A child's forearm lies in an open plastic trough and must be held there at the wrist. A parent opens and closes this part several times a day, with one hand, while the other holds the arm. It touches sleeves and skin.

Seen from the end, the trough has a straight wall 22.5 mm high on its outer side. From there it runs under the arm with an outside radius of 31.5 mm through 160°, and ends in a 3 mm lip. Along the forearm, measured from its pivot, a bar's mounting ends at 55.5 mm and the trough at 77 mm; stay between them.

A brief pull of 20 N may lift the wrist out of the trough. We need 30 a year, two for each child.

There are 21.5 mm between the bar's mounting and the trough's end, so I choose tape 20 mm wide, centred 66 mm from the pivot. It is back-to-back hook-and-loop tape, 1.5 mm thick and laser-cut to length. With hooks on one face and loops on the other, it closes on itself and needs no buckle. The loops face the arm, so that no hooks scratch the skin.

It starts on the outer wall, runs under the trough, to which it is glued, comes up past the lip and arches over the wrist. Then it turns down onto its own beginning. The closure is therefore on the outside of the arm, where a parent can reach it.

The tape's end runs 21 mm down the wall, and 20 mm of that lap its beginning. Worn tape at 0.07 N/mm² holds 20 × 20 × 0.07 = 28 N there. A 20 N lift is not shared by the strap's two sides. The tape runs level onto the wall's top, so only the side that slopes down to the lip, at 40°, holds the wrist down. It pulls with 20 / sin 40° = 31 N, and friction on the wall's edge aside, the closure must bear as much. Worn tape would slip. The tape's end must therefore become 10 mm longer, and follow the trough's curve below the wall. A lap of 30 mm holds 30 × 20 × 0.07 = 42 N, and still peels open by hand.

CAD program (FreeCAD, mm):

```python
"""Cuff strap, drawn for the right arm. X = 0 is the middle of its width, 66 along the forearm from the pivot. Y and Z count from the pivot, Z up."""

import math
import FreeCAD as App
import Part
from FreeCAD import Vector

FIT = 0.2  # half of it is left between the tape's two layers
SHELL = 3
WEB_T = 1.5
TROUGH_R = 28.5
TROUGH_SIDE = 10
TROUGH_TOP = 15
TROUGH_WALL = 22.5
TROUGH_WRAP = 160
TROUGH_LIP = 3
CUFF_W = 20
CUFF_START = 3
CUFF_LAP = 21
CUFF_TURN_R, CUFF_SLOPE, CUFF_ARCH_R, CUFF_CORNER_R = 8, 40, 45, 3


def curve(radius, angle):
    return radius * math.radians(angle), radius


def outward(heading):
    """Away from the body, for a strip heading that way in the YZ plane (0 is +Y, a quarter turn is +Z)."""
    return Vector(0, math.sin(heading), -math.cos(heading))


def station(start, runs):
    """The point and heading at the end of a strip."""
    point, heading = start
    for length, radius in runs:
        if radius:
            centre = point - outward(heading) * radius
            heading += length / radius
            point = centre + outward(heading) * radius
        else:
            point = point + Vector(0, math.cos(heading), math.sin(heading)) * length
    return point, heading


def strip(start, runs, width, thickness):
    """The side profile along the runs, extruded across the width."""

    def at(place, height):
        point, heading = place
        return point + outward(heading) * height

    first = start
    inner, outer = [], []
    for length, radius in runs:
        middle = station(start, [(length / 2, radius)])
        end = station(start, [(length, radius)])
        for edges, height in ((inner, 0), (outer, thickness)):
            if radius:
                line = Part.Arc(at(start, height), at(middle, height), at(end, height))
            else:
                line = Part.LineSegment(at(start, height), at(end, height))
            edges.append(line.toShape())
        start = end
    end_cap = Part.LineSegment(at(start, 0), at(start, thickness)).toShape()
    start_cap = Part.LineSegment(at(first, thickness), at(first, 0)).toShape()
    profile = Part.Wire(inner + [end_cap] + outer[::-1] + [start_cap])
    return Part.Face(profile).extrude(Vector(width, 0, 0))


def cuff_runs():
    """Back-to-back hook-and-loop tape: under the trough, over the wrist, and down onto its own beginning."""
    start = Vector(-CUFF_W / 2, TROUGH_SIDE, TROUGH_TOP - CUFF_START), math.radians(-90)
    under = [
        (TROUGH_WALL - CUFF_START, 0),
        curve(TROUGH_R + SHELL, TROUGH_WRAP),
        (TROUGH_LIP, 0),
        curve(CUFF_TURN_R, 270 - TROUGH_WRAP - CUFF_SLOPE),
    ]
    over = curve(CUFF_ARCH_R, CUFF_SLOPE)
    climb = (TROUGH_TOP + 1 - station(start, [*under, over])[0].z) / math.sin(math.radians(CUFF_SLOPE))
    runs = [*under, (climb, 0), over]
    across = station(start, runs)[0].y - CUFF_CORNER_R - (TROUGH_SIDE - WEB_T - FIT / 2)
    return start, [*runs, (across, 0), curve(CUFF_CORNER_R, 90), (CUFF_LAP, 0)]


result = strip(*cuff_runs(), CUFF_W, WEB_T)
Part.show(result)
```
